Two forks of a steering joint, set at right angles, meet on this piece. From its centre, four closed needle cups of 10 mm bore have their mouths at 11.5 mm and touch the journals' ends at 17.5 mm; the forks' ears begin 12.5 mm out, and a rubber seal must fit between the piece and each cup's mouth. It passes 200 Nm at up to 42° of bend, which puts up to 9.5 kN on each journal, 14.1 mm out, while the journals rock in greased needles for the vehicle's life; a shaft has two, so 60,000 are made a year.

Needles need a hard, smooth track, while the middle should stay tough. That calls for 16MnCr5, forged, turned, case-hardened to 60 HRC with a 0.8 mm case, and ground on the journals.

Each 10 mm journal ends at 17.5 mm, where the cup's floor centres it, and has a 0.8 mm chamfer to enter the cup. It starts from a 13 mm stub whose shoulder lies at 9 mm, which leaves 2.5 mm before the cup's mouth for the seal. Bending at that shoulder is 9,500 × 5.1 / 98 = about 490 MPa, so the root has a 0.6 mm radius in place of a sharp corner.

The stubs merge into a ball of 9.7 mm radius, flattened to 16 mm thick, well inside the ears.

The part in CadQuery (millimetres):

```python
"""Cross."""

import cadquery as cq

journal_d = 10
journal_end = 17.5
journal_chamfer = 0.8
root_r = 0.6
ball_r, ball_flat, stub_d, shoulder = 9.7, 8, 13, 9

r, c = journal_d / 2, journal_chamfer

# two opposite arms on z
arms = (
    cq.Workplane("XY")
    .cylinder(2 * journal_end, r)
    .faces("|Z")
    .edges()
    .chamfer(c)
    .union(cq.Workplane("XY").cylinder(2 * shoulder, stub_d / 2))
)

# journal roots, where the journals meet the shoulders
reach = (r + 0.1, r + 0.1, shoulder + 0.1)
roots = cq.selectors.BoxSelector(tuple(-v for v in reach), reach, boundingbox=True)
arms = arms.edges(roots).fillet(root_r)


def cross_arms(arms):
    """Four equal arms on y and z round a ball."""
    ball = cq.Workplane("YZ").sphere(ball_r).rotate((0, 0, 0), (1, 0, 0), 45)
    return (
        ball.union(arms.rotate((0, 0, 0), (1, 0, 0), 90))
        .union(arms)
        .intersect(cq.Workplane("XY").box(2 * ball_flat, 50, 50))
    )


result = cross_arms(arms)
```
